Inside a servo motor, three phase leads and two switch leads must pass over a brake whose disc spins at 4,000 rpm, and end in two sockets that stay put while the rear casting is slid on. Take the shaft axis and the joint of housing and rear casting as datums. The housing bore is 101 mm. The brake lies 47 to 2 mm ahead of the joint, with a notch 33 mm wide whose floor is 38.2 mm above the axis and whose corners have a radius of 5.5 mm; the disc's radius is 38 mm. The winding's resin face is 52.5 mm ahead. The sockets are 13.8 and 7.2 mm wide, 5.4 high and 12 long, centred 42.6 mm up, at 4.2 mm right and 7.5 mm left seen from behind, with mouths 5 mm behind the joint. The casting's web, which reaches 4 mm behind the joint, has a window for them: 36 mm wide, from 28.6 to 47.4 mm above the axis, with a top that falls to 44.3 mm at the sides. The casting's spigot reaches 5 mm ahead of the joint, with a 96 mm bore. It gets as hot as the winding, about 145 °C; 5,000 a year.

The leads need a floor between them and the disc, in a part that insulates at 145 °C. PPS-GF40 does both, and a trough open at the top moulds in a plain two-part tool.

- The floor is 1.2 mm thick with its underside 38.7 mm above the axis: 0.7 mm clear of the disc and 0.5 mm clear of the notch's floor, and 0.3 mm clear of its rounded corners.
- Three walls make two lanes, one for each socket. Their tops follow the housing bore, where the duct is bonded. The lanes are 14 and 7.4 mm wide at the floor, 0.2 mm wider than the sockets: in a lane exactly as wide as its socket, one moulded 0.1 mm over size would jam before it is down.
- The middle wall runs about 10 mm further forward than the floor and meets the resin, which sets the duct's depth without a gauge.
- A cross ridge 1.2 mm high stops the sockets, so that their mouths end up in the right place. They are glued into their lanes, which keeps them there while the casting is slid on.
- Near the joint the walls drop to 4.4 mm above the floor, which lets the casting's spigot pass over them.

CAD program (CadQuery, mm):

```python
"""Lead duct. A trough along the top of the housing's bore. It keeps the stator's leads off the brake, and holds their sockets where the casting's window passes over them.
Z runs rearward from the motor's mounting face, 182.2 mm ahead of the joint; Y is up from the shaft axis, and X is to the right seen from behind."""

import cadquery as cq

HALF = 56.8                      # half the housing's width
FLANGE_T = 12.2
HOUSING_L = 170
REAR_BORE_D = 101
JOINT_Z = FLANGE_T + HOUSING_L
WEB_T = 4
REAR_SPIGOT_L = 5
LINKS = {"Phase": (3, 4.2, (4.2, 42.6)), "Switch": (2, 3, (-7.5, 42.6)), "Coil": (2, 4.2, (0, 32.3))}
LINK_H = 5.4
LINK_WALL = 0.6
SOCKET_L = 12
DUCT_WALL, DUCT_Z, DUCT_END = 1.2, 140, JOINT_Z + WEB_T + 1
DUCT_BED = LINKS["Phase"][2][1] - LINK_H / 2
LANE_PLAY = 0.2                  # by which each lane is wider than its socket
STACK_Z = 42
STACK_L = 76.2
REAR_POTTING_H = 11.5
STACK_END = STACK_Z + STACK_L


def drafted(start, end, left, right, height, draft):
    """A prism from the duct's bed, between two places along Z and two along X, that narrows by its draft over its height."""
    return (
        cq.Workplane("ZX", origin=(0, DUCT_BED, 0))
        .moveTo((start + end) / 2, (left + right) / 2)
        .rect(end - start, right - left)
        .extrude(height, taper=draft)
    )


LINK_W = {kind: ways * pitch + 2 * LINK_WALL for kind, (ways, pitch, _) in LINKS.items()}


def duct_walls():
    """The middles of the duct's three walls: beside the switch's lane, between the lanes, and beside that of the phases."""
    left, right = LINKS["Switch"][2][0] - LINK_W["Switch"] / 2, LINKS["Phase"][2][0] + LINK_W["Phase"] / 2
    return left - LANE_PLAY - DUCT_WALL / 2, left + LINK_W["Switch"] + DUCT_WALL / 2, right + LANE_PLAY + DUCT_WALL / 2


bed, walls, half = DUCT_BED, duct_walls(), DUCT_WALL / 2
foot, step, stop = STACK_END + REAR_POTTING_H, JOINT_Z - REAR_SPIGOT_L - 1, DUCT_END - SOCKET_L

duct = drafted(DUCT_Z, DUCT_END, walls[0] - half, walls[2] + half, -DUCT_WALL, 1)
for x, start in zip(walls, (DUCT_Z, foot, DUCT_Z)):
    duct = duct.union(drafted(start, DUCT_END, x - half, x + half, REAR_BORE_D / 2 - bed, 0.7))
duct = duct.union(drafted(stop - DUCT_WALL, stop, walls[0], walls[2], DUCT_WALL, 1))
duct = duct.intersect(cq.Workplane("XY").circle(REAR_BORE_D / 2).extrude(DUCT_END))
duct = duct.cut(
    cq.Workplane("YZ")
    .polyline([(bed + LINK_H - 1, step), (HALF, step - 3), (HALF, DUCT_END + 1), (bed + LINK_H - 1, DUCT_END + 1)])
    .close()
    .extrude(HALF, both=True)
)

result = duct
```
